Inside the gear case of a robot's forearm, a motor pinion drives a long solid shaft at half its speed. Your part is the wheel on that shaft.

Measure forward from the inner ring of the ball bearing, 25 × 47 × 12, that carries the shaft's end:

- The shaft is 25 diameter, with an 8 × 7 × 32 key from 2 to 34, standing 3 proud.
- The pinion has 20 teeth of module 2.5, 20° pressure angle, from 13 to 35. Its axis is 75 away.
- A tubular shaft, which turns at another speed, ends at 37.

The bearing isn't fixed to the shaft, and must not wander along it by more than half a millimetre. A shoulder in the gear case stops its outer ring from behind. The motor peaks at 45 N m, and the wheel turns at up to 1,375 rpm in grease. Volume is 150 a year.

Half speed at a 75 mm centre distance gives 40 teeth: 2.5 × (20 + 40) / 2 = 75.

The wheel carries 90 N m at peak. Its teeth are 20 wide, from 14 to 34, inside the pinion's 22, so they stay fully covered if either part sits a little off. The tooth force is 45 / 0.025 = 1,800 N. The gear is 16MnCr5, hobbed and case-hardened, with its bore ground afterwards.

A 48 mm hub extends toward the bearing, so that the whole 32 mm key is used. The flanks then bear 7,200 N / (24 × 3) = 100 N/mm². With the key in the toothed part alone it would be 150.

The hub ends in a short nose, 31 across, that stops 0.4 from the bearing. It can touch only the inner ring, so it keeps the bearing in place without clamping it or rubbing on the outer ring. An M6 set screw through the hub, a quarter turn from the key, holds the wheel along the shaft. It stays 3 clear of the tubular shaft.

The model, in build123d:

```python
"""Axis 6 wheel. Its z points back, toward the bearing, whose inner ring begins at z = 128; what the brief puts at 34 lies at z = 94."""

import math
from typing import NamedTuple
from build123d import *

NEAR, FAR = SIDES = (-1, 1)
LEAD_IN = 1
SLIP = 0.02  # half of it goes on the radius of a bore that slides onto its shaft
SNUG = 0.01  # off the radius of an N7 bearing bore
END_PLAY = 0.4  # between the wheel's nose and the bearing that it only keeps in
THREAD_PITCH = {3: 0.5, 4: 0.7, 5: 0.8, 6: 1, 8: 1.25, 10: 1.5, 12: 1.75, 16: 2, 20: 2.5}
TAP_DRILL = {3: 2.5, 4: 3.3, 5: 4.2, 6: 5, 8: 6.8, 10: 8.5, 12: 10.2, 16: 14, 20: 17.5}
CLEARANCE = {3: 3.4, 4: 4.5, 5: 5.5, 6: 6.6, 8: 9, 10: 11, 12: 13.5, 16: 17.5, 20: 22}
COUNTERBORE = {6: 11, 8: 15, 10: 18, 12: 20, 16: 26, 20: 33}
COUNTERSINK = 2.24  # ISO 10642 head, times the thread
DRILL_POINT = 140
BACKLASH = 0.12  # off each gear's tooth thickness


class Holes(NamedTuple):
    """A pattern on a face whose z points out of the metal. kind: tapped, drilled, reamed, counterbored or countersunk."""

    face: Plane
    points: list
    kind: str
    size: float  # the thread or screw; the diameter if drilled or reamed
    depth: float
    head: float = 0  # depth of the counterbore
    edge: float = 0  # the chamfer at its mouth


class Key(NamedTuple):
    """DIN 6885 A."""

    width: float
    height: float
    length: float
    sunk: float  # keyway depth in the shaft
    proud: float  # keyway depth in the hub


class Gear(NamedTuple):
    module: float
    teeth: int

    @property
    def pitch_r(self):
        return self.module * self.teeth / 2

    @property
    def tip_r(self):
        return self.pitch_r + self.module


def polar(r, angle):
    return r * math.cos(math.radians(angle)), r * math.sin(math.radians(angle))


def bolt_circle(r, count, start=0, skip=()):
    return [polar(r, start + 360 * k / count) for k in range(count) if k not in skip]


def level(z, x=0, y=0, way=1):
    """A face that looks up, or down."""
    return Plane((x, y, z), (1, 0, 0), (0, 0, way))


def flank(side, y, x=0, z=0):
    """A face that looks to the near or the far side."""
    return Plane((x, side * y, z), (1, 0, 0), (0, side, 0))


BEARING_6009 = (45, 75, 16)
SUPPORT_RING = (45, 55, 3)
SHAFT_KEY, OUTER_KEY = Key(8, 7, 32, 4, 3.3), Key(14, 9, 32, 5.5, 3.8)
SPLINES = 6
SPLINE_D = 30
SPLINE_W = 6
SET_SCREW = 6
LARGE_WHEEL = Gear(2.5, 100)
SMALL_WHEEL = Gear(2.5, 40)
WHEEL_FACE, WHEEL_HUB = 20, {5: 14, 6: 12}
WHEEL_Z = {4: 32, 5: 56, 6: 94}
CASE_POCKET_Z = 128
INPUT_HUB_R = 54
INPUT_HUB_Z = 34
INPUT_HUB_POINTS = bolt_circle(46.5, 8)
WHEEL_BEARING_Z = WHEEL_Z[5] - SUPPORT_RING[2] - BEARING_6009[2]  # for a bearing in the axis 4 wheel, which isn't built here
TUBE_THROAT_R = 33
OUTER_SHAFT_D = 45
INNER_SHAFT_D = 25
SHOULDER_R = 15.5


def chamfered(profile):
    """A corner (r, z, c) becomes the two ends of its chamfer."""
    points = []
    for before, corner, after in zip(profile[-1:] + profile[:-1], profile, profile[1:] + profile[:1]):
        here = Vector(corner[:2])
        ends = [here + (Vector(p[:2]) - here).normalized() * corner[2] for p in (before, after)] if len(corner) > 2 else [here]
        points += [(p.X, p.Y) for p in ends]
    return points


def spin(profile, on=Plane.XY, mode=Mode.ADD, rounds=()):
    """Revolves a half section (r, z) about the plane's z; rounds: (number of a corner, radius)."""
    points = [on.from_local_coords((r, 0, z)) for r, z in chamfered(profile)]
    section = Face(Wire.make_polygon(points))
    for k, radius in rounds:
        section = section.fillet_2d(radius, [section.vertices().sort_by_distance(points[k])[0]])
    return revolve(section, Axis(on.origin, on.z_dir), mode=mode)


def drilled_depth(holes):
    """How deep the drill's full diameter goes."""
    return holes.depth + {"tapped": 2 * THREAD_PITCH.get(holes.size, 0), "reamed": 2}.get(holes.kind, 0)


def drill_size(holes):
    if holes.kind in ("drilled", "reamed"):
        return holes.size - 0.2 * (holes.kind == "reamed")
    return (TAP_DRILL if holes.kind == "tapped" else CLEARANCE)[holes.size]


def cut_holes(*patterns, point=DRILL_POINT):
    """Threads are plain, at their major diameter."""
    for holes in patterns:
        r, end = drill_size(holes) / 2, drilled_depth(holes)
        if holes.kind == "counterbored":
            mouth = [(COUNTERBORE[holes.size] / 2, 0), (COUNTERBORE[holes.size] / 2, -holes.head), (r, -holes.head)]
        elif holes.kind == "countersunk":
            mouth = [(COUNTERSINK * holes.size / 2, 0), (r, r - COUNTERSINK * holes.size / 2)]
        elif holes.kind == "drilled":
            mouth = [(r, 0)]
        else:
            mouth = [(holes.size / 2, 0), (holes.size / 2, -holes.depth), (r, -holes.depth)]
        if holes.edge:
            mouth[:1] = [(mouth[0][0] + holes.edge, 0), (mouth[0][0], -holes.edge)]
        profile = [(0, 1), (mouth[0][0], 1), *mouth, (r, -end), (0, -end - r / math.tan(math.radians(point / 2)))]
        form = Solid.revolve(Face(Wire.make_polygon([(a, 0, b) for a, b in profile])), 360, Axis.Z)
        with Locations(*seats(holes)):
            add(form, mode=Mode.SUBTRACT)


def seats(holes, rise=0):
    """Where a pattern's screws stand, so far above its face."""
    return [holes.face.location * Pos(x, y, rise) for x, y in holes.points]


def gear_outline(gear):
    """Involute teeth, 20 degrees; the first stands on +x."""
    pressure, root_r = math.radians(20), gear.pitch_r - 1.25 * gear.module
    base_r = gear.pitch_r * math.cos(pressure)

    def half_angle(r):
        roll = math.acos(min(base_r / r, 1))
        return math.degrees((math.pi * gear.module / 2 - BACKLASH) / (2 * gear.pitch_r) + math.tan(pressure) - pressure - math.tan(roll) + roll)

    start_r, step = max(base_r, root_r + 0.3 * gear.module), 360 / gear.teeth
    radii = [start_r + (gear.tip_r - start_r) * t for t in (0, 0.2, 0.45, 0.7, 1)]
    foot = half_angle(start_r) + math.degrees(0.2 * gear.module / root_r)
    edges = []
    for k in range(gear.teeth):
        rising, falling = ([Vector(polar(r, k * step + s * half_angle(r))) for r in radii] for s in SIDES)
        root = [Vector(polar(root_r, k * step + a)) for a in (-foot, foot, step / 2, step - foot)]
        edges += [Edge.make_line(root[0], rising[0]), Edge.make_spline(rising), Edge.make_three_point_arc(rising[-1], polar(gear.tip_r, k * step), falling[-1])]
        edges += [Edge.make_spline(falling[::-1]), Edge.make_line(falling[0], root[1]), Edge.make_three_point_arc(*root[1:])]
    return Face(Wire(edges))


def cut_teeth(gear, z0, z1):
    gaps = Face(Wire.make_circle(gear.tip_r + 1), [gear_outline(gear).outer_wire()])
    extrude(level(z0 - 1) * gaps, z1 - z0 + 2, dir=(0, 0, 1), mode=Mode.SUBTRACT)


def hub_keyway(key, bore_d, z0, z1, turn=0):
    with Locations(Pos(0, 0, z0) * Rot(0, 0, turn)):
        Box(bore_d / 2 + key.proud, key.width, z1 - z0, align=(Align.MIN, Align.CENTER, Align.MIN), mode=Mode.SUBTRACT)


def splines(z0, z1, play=0, mode=Mode.ADD):
    """The straight-sided teeth of a spline shaft, or their ways in a hub."""
    with BuildSketch(level(z0), mode=Mode.PRIVATE) as section:
        with PolarLocations(0, SPLINES):
            Rectangle(SPLINE_D, SPLINE_W + play, align=(Align.MIN, Align.CENTER))
        Circle(SPLINE_D / 2 + 4 * play, mode=Mode.INTERSECT)
    extrude(section.sketch, z1 - z0, dir=(0, 0, 1), mode=mode)


def seat_r(bearing):
    return bearing[1] / 2 - SNUG


class Toothed(NamedTuple):
    """A turned blank and what is cut in it."""

    gear: Gear
    span: tuple
    profile: list
    holes: list = []
    keyway: tuple = ()  # key, bore, from, to
    spline: tuple = ()  # from, to


def rim(gear, z0, z1):
    return [(gear.tip_r, z0, 0.5), (gear.tip_r, z1, 0.5)]


def set_screw_hole(hub_r, bore_d, z):
    """A quarter turn from the key."""
    return Holes(flank(FAR, hub_r, 0, z), [(0, 0)], "tapped", SET_SCREW, hub_r - bore_d / 2 + 2)


def flanged_wheel(gear, span, seat, pilot_r, bore_r, points, screw, floor=()):
    """Screwed to a reducer's hollow input, on a pilot; floor: radius and height of the shoulder, if its bore seats a bearing."""
    foot, top = seat - 4, span[1]
    skirt = [(pilot_r + 7, foot, 0.5), (pilot_r + 7, span[0])] if foot < span[0] else []
    inside = [(bore_r, floor[1]), floor, (floor[0], seat, 0.5)] if floor else [(bore_r, seat, 0.5)]
    profile = [(pilot_r, foot, 0.5), *skirt, *rim(gear, *span), (bore_r, top, LEAD_IN), *inside, (pilot_r, seat)]
    return Toothed(gear, span, profile, [Holes(level(top), points, "counterbored", screw, top - seat + 2, screw + 1)])


def keyed_wheel(gear, span, key, bore_d, hub_r, hub_end, nose=0):
    """With a set screw in its hub; the nose keeps a bearing in by its inner ring."""
    r, end = bore_d / 2 + SLIP / 2, hub_end + nose
    tip = [(SHOULDER_R, hub_end), (SHOULDER_R, end)] if nose else []
    profile = [(r, span[0], 0.5), *rim(gear, *span), (hub_r, span[1]), (hub_r, hub_end, 0.5), *tip, (r, end, 0.5)]
    return Toothed(gear, span, profile, [set_screw_hole(hub_r, bore_d, (span[1] + hub_end) / 2)], (key, bore_d, span[0], end))


def wheel_span(n, extra=0):
    return WHEEL_Z[n] - extra, WHEEL_Z[n] + WHEEL_FACE + extra


WRIST_WHEELS = {
    4: flanged_wheel(LARGE_WHEEL, wheel_span(4), INPUT_HUB_Z, INPUT_HUB_R, seat_r(BEARING_6009), INPUT_HUB_POINTS, 6, (TUBE_THROAT_R, WHEEL_BEARING_Z)),
    5: keyed_wheel(LARGE_WHEEL, wheel_span(5), OUTER_KEY, OUTER_SHAFT_D, 35, wheel_span(5)[1] + WHEEL_HUB[5]),
    6: keyed_wheel(SMALL_WHEEL, wheel_span(6), SHAFT_KEY, INNER_SHAFT_D, 24, wheel_span(6)[1] + WHEEL_HUB[6], CASE_POCKET_Z - END_PLAY - wheel_span(6)[1] - WHEEL_HUB[6]),
}
plan = WRIST_WHEELS[6]

with BuildPart() as piece:
    spin(plan.profile)
    cut_teeth(plan.gear, *plan.span)
    if plan.keyway:
        hub_keyway(*plan.keyway)
    if plan.spline:
        splines(*plan.spline, SLIP, Mode.SUBTRACT)
    cut_holes(*plan.holes)

result = piece.part
```
